Between two steel side plates, 79 mm apart, runs the mechanism of a changeover switch, and this part closes it at top, back and bottom and carries the rod on which its slide moves; 300 are built a year. With depth from the switch's front and height from its middle, the plates span 8 to 273 mm and ±100 mm, spacer pillars of 10 mm diameter stand at depths 20, 100, 155 and 235 mm and heights ±90 mm, the slide reaches ±85 mm, but ±91.2 mm with its ball bushings, 32 mm in diameter round the rod, and it and other moving gear reach ±95 mm in places. The upright rod, 20 mm in diameter, stands at depth 127.5 mm and 24.5 mm from the plate on the poles' side, and the slide pushes each of its ends forward or back with up to 1.1 kN; the front stays open for the gear unit.

The part is casing and bearing in one, and it stands next to live poles, so I mould it in glass-filled polyester (BMC). Compression moulding gives the three walls in one shot, drawn along the 79 mm width with 0.5° of draft.

The walls are 4 mm. Where the rod passes they thicken to 8 mm, over 40 mm of depth, and with the draft still leave 0.4 mm to the slide's bushings at the ends of its travel. That is little, so they can't be made any thicker. The rod's 1.1 kN then bears on 20 x 8 mm, or 7 MPa.

A moulded hole would taper and the two would not line up. Both 20 mm seats are therefore reamed in one pass after moulding.

The six rear pillars sit in grooves 11.6 mm wide, open to the inside, and slide in along the frame's width; the two front ones stand just inside the walls. Inner corners are rounded to 2.5 mm. The free ends of the walls carry a small rebate on which the mould shuts.

The model, in build123d:

```python
"""Mechanism frame. x is the depth, reversed, y the height, and z counts from the plate on the poles' side."""

from math import radians, tan
from build123d import *

BOTH = (1, -1)
DRAFT = 0.5
SWITCH_H, SWITCH_D, WALL = 200, 273, 4
CORNER_R = 2.5
SHUT_OFF, REBATE = 3.5, (1, 0.3)  # moulds shut at this angle; a casing's on a rebate that starts so long and deep inside each wall's end
MECH_W = 85
FRONT_DECK, DECK_PITCH = 60, 135
DECKS = (FRONT_DECK + DECK_PITCH, FRONT_DECK)  # depths of the rotor axes: mains, generator
BETWEEN = FRONT_DECK + DECK_PITCH / 2
TIE_OFF = 40
TIE_Z = 90
TIE_DEPTHS = sorted(d + s * TIE_OFF for d in DECKS for s in BOTH)
SIDE_T = 3
MECH_IN = MECH_W / 2 - SIDE_T
PILLAR_D = 10
GUIDE_X = -15
GUIDE_D = 20
GUIDE_PAD = 92
GUIDE_PAD_W = 40
FRONT_PLATE = 8


def oblong(x0, x1, y0, y1, radius=0):
    with BuildSketch() as shape:
        with Locations(((x0 + x1) / 2, (y0 + y1) / 2)):
            Rectangle(abs(x1 - x0), abs(y1 - y0))
        if radius:
            fillet(shape.vertices(), radius)
    return shape.sketch


def disc(diameter, at=(0, 0)):
    with BuildSketch() as shape:
        with Locations(at):
            Circle(diameter / 2)
    return shape.sketch


def prism(sketch, start, end, plane=Plane.XY, draft=0):
    """The sketch drawn out along the plane's normal; with draft it narrows toward end."""
    with BuildPart() as solid:
        for face in sketch.faces():
            face = face if face.normal_at().Z * (end - start) > 0 else -face
            extrude(plane.offset(start) * face, abs(end - start), taper=draft)
    return solid.part


def drafted(sketch, start, end, plane=Plane.XY):
    return prism(sketch, start, end, plane, DRAFT)


def pins(diameter, places, start, end, plane=Plane.XY, draft=0):
    return [prism(disc(diameter, at), start, end, plane, draft) for at in places]


def cut(shapes):
    add(shapes, mode=Mode.SUBTRACT)


def nooks(room):
    """The corners of a square-edged room in which two walls meet, without the tips of its ribs."""
    return [v for v in room.vertices() if sum(room.is_inside(Vector(v) + (a / 10, b / 10)) for a in BOTH for b in BOTH) == 1]


TIE_HOLES = [(-depth, s * TIE_Z) for depth in TIE_DEPTHS for s in BOTH]


def casing_mouth(width, front):
    """The room between the free ends of a casing's walls, which it rebates; its back leans."""
    length, step = REBATE
    half = SWITCH_H / 2 - WALL + step + width * tan(radians(DRAFT))
    with BuildPart() as mouth:
        add(drafted(oblong(-SWITCH_D, 0, -half, half), width, 0))
        split(bisect_by=Plane((-front - length, 0, 0), z_dir=(1, 0, tan(radians(SHUT_OFF)))))
    return mouth.part


def casing_ring(width, front, ties, groove, pads=False):
    """Top, back and bottom walls, with a groove of that width at each of the ties."""
    inside, half = SWITCH_H / 2 - WALL, groove / 2
    with BuildPart() as ring:
        add(drafted(oblong(-SWITCH_D, -front, -SWITCH_H / 2, SWITCH_H / 2), 0, width))
        with BuildSketch(mode=Mode.PRIVATE) as room:
            add(oblong(WALL - SWITCH_D, 0, -inside, inside))
            for x, y in ties:
                s = 1 if y > 0 else -1
                cut(oblong(x - half - 3, x + half + 3, y - s * 3, s * inside))
                add(oblong(x - half, x + half, y - s * 6, y + s * half))
            for s in BOTH if pads else ():
                cut(oblong(-BETWEEN - GUIDE_PAD_W / 2, GUIDE_PAD_W / 2 - BETWEEN, s * GUIDE_PAD, s * inside))
            fillet(nooks(room.face()), CORNER_R)
        cut(drafted(room.sketch, 0, width))
        cut(casing_mouth(width, front))
    return ring.part


reamed = True

with BuildPart() as frame:
    add(casing_ring(2 * MECH_IN, FRONT_PLATE, TIE_HOLES[2:], PILLAR_D + 1.6, pads=True))
    if reamed:
        cut(pins(GUIDE_D, [(-BETWEEN, MECH_IN + GUIDE_X)], -SWITCH_H, SWITCH_H, Plane.XZ))  # the guide rod's seats

result = frame.part
```
